In a tool changer's cam box, a globoidal cam swings an upright hollow shaft by six rollers, and this shaft turns the arm's splined shaft (six splines, 28 × 32 × 7 mm), which slides 115 mm down through it and reaches 155 mm above the camshaft's axis when raised. From that axis, the rollers (20 mm, on plain studs 10 × 15 mm) lie at height 0, 60° apart and 38 to 52 mm out; two 32011 taper roller bearings (55 × 90 × 23 mm) stand at 75 to 98 and 165 to 188 mm, with an M55 × 2 locknut above them. Two 7 kg tools at 260 mm radius and the arm itself ask for (0.95 + 0.23) kg m² × 86 rad/s² = 101 N m, spline play may be 0.3 mm at that radius, the cam leaves 38.5 mm of radius at the rollers, the height is free from −17 to 204 mm, oil wets the lower end, and we make 400 a year.

Rollers, splines and bearings share one axis and any error grows at the arm, so all their seats are in one piece. It is turned from 42CrMo4, and the splines are broached.

The head is 74 mm in diameter and clears the cam by 1.5 mm. Six 10 mm holes take the roller studs, each held by a set screw from below. They stop 3 mm short of the spline grooves.

The splines are 60 mm long, and at least 50 mm stay engaged. If all six share the load, 101 N m / 0.015 m on 6 × 1.9 × 50 mm makes about 12 MPa. Wear and play matter more: 0.015 mm at 15 mm radius is already 0.26 mm at the tool. So the splined zone is nitrided, then lapped together with its shaft.

Above the splines the bore opens to 34 mm, where the shaft only passes. Outside, a shoulder at 75 mm and the locknut at 188 mm clamp the inner rings and set the preload. Both journals are ground, and the length between them is 1 mm smaller, so the lower ring passes it easily on its way down.

CAD program (build123d, mm):

```python
"""Turret."""

import math
from build123d import *

RELIEF_W, RELIEF = 2.5, 0.6  # grooves before ground shoulders, and how much smaller they are
ROOT_R = 0.5  # other inside corners of hardened pieces
TURRET_FLAT = 35.5
SPLINE = (28, 32, 7)
TURRET_SPLINE_Z = (-16, 44)
LOCK_NUTS = {35: (1.5, 52, 8), 55: (2, 75, 11)}  # KM7 and KM11: pitch, outside, height
TAB_WASHERS = {35: (44, 57, 1.25, 6), 55: (67, 81, 1.5, 8)}  # MB7 and MB11: ring, over the teeth, thickness, tab
TURRET_D, TURRET_BEARING_D, TURRET_BEARING_W = TURRET_BEARING = (55, 90, 23)  # 32011
TURRET_JOURNAL = TURRET_D + 0.02
TURRET_HEAD_D = 74
TURRET_NECK_D = 64
ROLLER_STUD = (10, 15)
TURRET_BEARING_Z = (98, 165)
CARTRIDGE_TOP = 204
TURRET_NUT_Z = TURRET_BEARING_Z[1] + TURRET_BEARING_W
RIGHT = (1, 0, 0)
BACK = (0, 1, 0)
UP = (0, 0, 1)
DOWN = (0, 0, -1)
HIGH = (Align.CENTER, Align.CENTER, Align.MAX)
CUT = Mode.SUBTRACT


def at(x, y, z, way=UP):
    """A place whose z axis points along way."""
    return Location(Plane((x, y, z), x_dir=UP if abs(way[0]) == 1 else RIGHT, z_dir=way))


def circle_of(radius, count, start=0, z=0):
    return [Rot(0, 0, start + 360 * k / count) * Pos(radius, 0, z) for k in range(count)]


def within(frames, places):
    frames, places = [p if isinstance(p, list) else [p] for p in (frames, places)]
    return [frame * place for frame in frames for place in places]


def raised(places, height):
    return within(places, Pos(0, 0, height))


HERE = Pos(0, 0, 0)
TURRET_ROLLERS = [Rot(0, 0, 180 - 60 * k) * at(TURRET_FLAT, 0, 0, RIGHT) for k in range(6)]
TURRET_SET_SCREWS = within(Rot(180, 0, 0), circle_of(29, 6, 0, 15))


def rounded(outline):
    """A polygon; a corner with a third number is rounded to that radius."""
    with BuildSketch(mode=Mode.PRIVATE) as section:
        Polygon(*[corner[:2] for corner in outline], align=None)
        for u, v, radius in (corner for corner in outline if len(corner) == 3):
            fillet(section.vertices().sort_by_distance((u, v, 0))[0], radius)
    return section.sketch


def turned(outline, axis=Axis.Z, mode=Mode.ADD):
    """Revolves an outline of (radius, height)."""
    revolve((Plane.XZ if axis == Axis.Z else Plane.XY) * rounded(outline), axis, mode=mode)


def stepped(start, *steps, bore=0, lead=0.5, mode=Mode.ADD):
    """Turns a shaft along z from start, by steps of (diameter, end), with chamfered ends."""
    outline, z = [], start
    for d, end in steps:
        outline += [(d / 2, z), (d / 2, end)]
        z = end
    first, last = outline[0][0], outline[-1][0]
    if lead:
        outline = [(first - lead, start), (first, start + lead), *outline[1:-1], (last, z - lead), (last - lead, z)]
    turned([(bore / 2, start), *outline, (bore / 2, z)], mode=mode)


def bore(places, d, depth):
    with Locations(*within(HERE, places)):
        Cylinder(d / 2, depth, align=HIGH, mode=CUT)


def lead_in(places, d, size=0.5):
    with Locations(*within(HERE, places)):
        Cone(d / 2, d / 2 + size, size, align=HIGH, mode=CUT)


def slot(places, length, width, depth, mode=CUT):
    """A round-ended slot along each place's x, sunk below it."""
    with BuildSketch(*[Plane(p) for p in within(HERE, places)]) as section:
        SlotOverall(length, width)
    extrude(section.sketch, -depth, mode=mode)


def hub_splines(zs, width, mode):
    """The rounded roots lie clear of the shaft's tips."""
    with BuildSketch(Plane.XY.offset(zs[0])) as section:
        with PolarLocations(0, 3):
            Rectangle(2 * SPLINE[1], width)
        Circle(SPLINE[1] / 2 + ROOT_R, mode=Mode.INTERSECT)
        fillet(section.vertices().filter_by(lambda corner: math.hypot(corner.X, corner.Y) > SPLINE[1] / 2), ROOT_R)
        Circle(SPLINE[0] / 2)
    extrude(section.sketch, zs[1] - zs[0], mode=mode)


def nut_steps(d, seat):
    """The relief and thread for a locknut that clamps what ends at this height."""
    pitch, _, height = LOCK_NUTS[d]
    return [(d - 1.4 * pitch, seat - 1 + 1.5 * pitch + 0.25), (d, seat + height + 2.5)]


def tab_slot(d, seat):
    """Where the slot for a tab washer begins, on its floor."""
    return at(0, d / 2 - 2.7, seat, BACK)


def cut_tab_slot(d, seat):
    width = TAB_WASHERS[d][3]
    slot(tab_slot(d, seat) * Rot(0, 0, -90) * Pos(7, 0, 4), 14 + width, width, 4)


low, (foot, splined) = TURRET_BEARING_Z[0] - TURRET_BEARING_W, TURRET_SPLINE_Z
with BuildPart() as turret:
    stepped(foot, (TURRET_HEAD_D, -foot), (TURRET_NECK_D, low), (TURRET_JOURNAL - RELIEF, low + RELIEF_W), (TURRET_JOURNAL, TURRET_BEARING_Z[0] + 1),
            (TURRET_D - 1, TURRET_BEARING_Z[1] - 1), (TURRET_JOURNAL, TURRET_NUT_Z - 1), *nut_steps(TURRET_D, TURRET_NUT_Z), lead=1)
    cut_tab_slot(TURRET_D, TURRET_NUT_Z)
    bore(Pos(0, 0, CARTRIDGE_TOP), SPLINE[1] + 2, CARTRIDGE_TOP - splined)
    hub_splines(TURRET_SPLINE_Z, SPLINE[2], CUT)
    lead_in(at(0, 0, foot, DOWN), SPLINE[0], 2.5)
    bore(raised(TURRET_ROLLERS, 3), 18, 3)
    bore(TURRET_ROLLERS, ROLLER_STUD[0], ROLLER_STUD[1] + 1)
    bore(raised(TURRET_SET_SCREWS, 1), 6, 14)

result = turret.part
```
